This sheet is repeated to make the 80 mm stator stack of an eight-pole servo motor. All sizes are from the shaft axis.

Inside it turns a rotor 103.6 mm across, at up to 3,000 rpm, with 1.87 mWb a pole. Outside is an aluminium housing bored to 165 mm. It is fitted hot at 160 °C and has to hold the stack by grip alone against 48 N m at 100 °C. Twelve coils, each of 30 turns of 1.5 mm wire, are wound in place by a needle, one to a tooth, over 0.25 mm insulation. Plastic end pieces locate on each tooth by a 3 mm peg at 76 mm radius. The finished stack must hold together before it is wound. Plan for 5,000 motors a year, with as many sheets in each as your thickness calls for.

Four pole pairs at 3,000 rpm make 200 Hz, so the iron has to be thin and insulated. I take M400-50A at 0.5 mm with a phosphate film: 160 sheets a motor and 800,000 a year, which plainly pays for a progressive die.

The teeth are 15 mm wide with parallel flanks, so the coil layers lie straight. A tooth carries at most 0.866 × 1.87 = 1.62 mWb, or 1.35 T. Behind the slot's middle the yoke narrows to 7.6 mm and sees about 1.55 T. Slot mouths of 3.5 mm let the needle in.

The bore is 105 mm, 0.7 mm clear of the rotor. The outside is 165.25 mm: of that 0.25 mm of interference, about 0.1 mm survives at 100 °C. Twelve 3 mm holes take the pegs, and also pilot the strip through the die. Six half-round grooves in the rim take the weld seams below the surface.

CAD program (CadQuery, mm):

```python
"""Stator lamination."""

from math import cos, radians, sin, tan
import cadquery as cq

DRAFT_IN = 2
BORE_D = 165
STATOR_SHEET_T = 0.5
STATOR_FIT = 0.25  # shrunk in at 160 C; the aluminium gives up 0.0019 a kelvin, which leaves 0.1 of grip at 100 C
TEETH, STATOR_BORE_D, TOOTH_W, SLOT_IN, SLOT_OUT, SLOT_MOUTH = 12, 105, 15, 55, 72.5, 3.5
PEG_R = 76
PEG_D = 3
WELD_GROOVE_R = 1.5
LINER_T = 0.25
LINER_BEND = 0.4
SLOT_HALF = 180 / TEETH


def lean(depth, draft=DRAFT_IN):
    return depth * tan(radians(draft))


def slot_wall():
    """Tooth tips, flanks and floor of a slot that lies along X, from one side of its mouth to the other."""
    tip = lean(SLOT_IN, SLOT_HALF) - SLOT_MOUTH / 2 / cos(radians(SLOT_HALF))
    corners = [(SLOT_IN, tip), (SLOT_IN, TOOTH_W / 2), (SLOT_OUT, TOOTH_W / 2), (SLOT_OUT, lean(SLOT_OUT, SLOT_HALF))]
    c, s = cos(radians(SLOT_HALF)), sin(radians(SLOT_HALF))
    side = [(x * c + y * s, y * c - x * s) for x, y in corners]
    return side + [(x, -y) for x, y in side[-2::-1]]


def slot_cutter():
    mouth = STATOR_BORE_D / 2 - 2
    return (
        cq.Workplane("XY")
        .polyline([(mouth, -SLOT_MOUTH / 2), *slot_wall(), (mouth, SLOT_MOUTH / 2)])
        .close()
        .extrude(STATOR_SHEET_T)
        .edges("|Z")
        .filter(lambda e: abs(e.Center().y) > SLOT_MOUTH)
        .fillet(LINER_BEND + LINER_T)
    )


sheet = (
    cq.Workplane("XY")
    .circle((BORE_D + STATOR_FIT) / 2)
    .circle(STATOR_BORE_D / 2)
    .polarArray(PEG_R, 0, 360, TEETH)
    .circle(PEG_D / 2)
    .extrude(STATOR_SHEET_T)
)

slot = slot_cutter()
for i in range(TEETH):
    sheet = sheet.cut(slot.rotate((0, 0, 0), (0, 0, 1), (2 * i + 1) * SLOT_HALF))

weld_grooves = (
    cq.Workplane("XY")
    .polarArray(BORE_D / 2, 2 * SLOT_HALF, 360, TEETH // 2)
    .circle(WELD_GROOVE_R)
    .extrude(STATOR_SHEET_T)
)

result = sheet.cut(weld_grooves)
```
